- A terminal on a toy boat's deck where pupils join and part two leads by hand, without tools.
- Datum: deck top, on the terminal's vertical axis, mm.
- The deck has a tapered hole, 5.4 across at the top and 4.7 at 6.5 down. The terminal goes in from above by thumb and must stay there when leads are tugged.
- Leads: 28 AWG copper with bared ends, 1 mm over the insulation, at heights between 2 and 10.
- Current 0.1 A at 2 V. A second terminal stands 21 away and must not be touched.
- Splashes of fresh water.
- Two per boat, so 60,000 a year.

A close-wound coil is terminal and clamp in one. Bent aside, its turns open on one side and take a lead; let go, they close on it. It is wound with 2 N of initial tension, so the turns press together even on the thinnest strand. An open-pitch spring would leave a thin lead loose.

The wire is 0.6 mm stainless spring steel 301, coiled in one run and nickel plated for contact. The body is 5.5 mm across, which leaves more than 15 mm of air to the next terminal, and it narrows to 4.7 mm at the top.

The foot is part of the same coil. Over nine turns, 5.4 mm, it grows from 4.9 to 5.5 mm, matching the hole's taper but 0.1 mm larger, so a push wedges it with no extra fixing. About 12 mm then stands above the deck, room for both leads at different heights.

The model, in CadQuery:

```python
"""Spring terminal. Close wound, turn on turn. Bent aside it opens for a lead, and let go it pinches it.
The origin lies on the axis at the foot's underside; the deck's top is at z = 5.7."""

import math
import cadquery as cq

SPRING_D, SPRING_WIRE = 5.5, 0.6
SPRING_FOOT_D, SPRING_STEPS, SPRING_STEP_TURNS = 4.9, 6, 1.5  # the foot's cone wedges in the deck
SPRING_COILS = [  # turns and outside diameter, from the foot up
    *((SPRING_STEP_TURNS, SPRING_FOOT_D + k * (SPRING_D - SPRING_FOOT_D) / SPRING_STEPS) for k in range(SPRING_STEPS)),
    (9.5, SPRING_D), (3.5, 5.3), (3.5, 5), (3, 4.7)]

start = cq.Vector((SPRING_FOOT_D - SPRING_WIRE) / 2, 0, SPRING_WIRE / 2)
coil = []
here, side = start, 1
for turns, outside in SPRING_COILS:
    radius = (outside - SPRING_WIRE) / 2
    helix = cq.Wire.makeHelix(SPRING_WIRE, turns * SPRING_WIRE, radius)
    center = here - cq.Vector(side * radius, 0, 0)
    coil += helix.moved(cq.Location(center, cq.Vector(0, 0, 1), 90 - 90 * side)).Edges()
    if round(2 * turns) % 2:  # an odd half turn ends on the other side
        side = -side
    here = center + cq.Vector(side * radius, 0, turns * SPRING_WIRE)
path = cq.Wire.assembleEdges(coil)

along = cq.Vector(0, math.pi * (SPRING_FOOT_D - SPRING_WIRE), SPRING_WIRE)
spring = (
    cq.Workplane(cq.Plane(start, xDir=(1, 0, 0), normal=along))
    .circle(SPRING_WIRE / 2 - 0.005)  # the turns touch, and are drawn a hair apart
    .sweep(path, isFrenet=True, transition="transformed")
)

result = spring
```
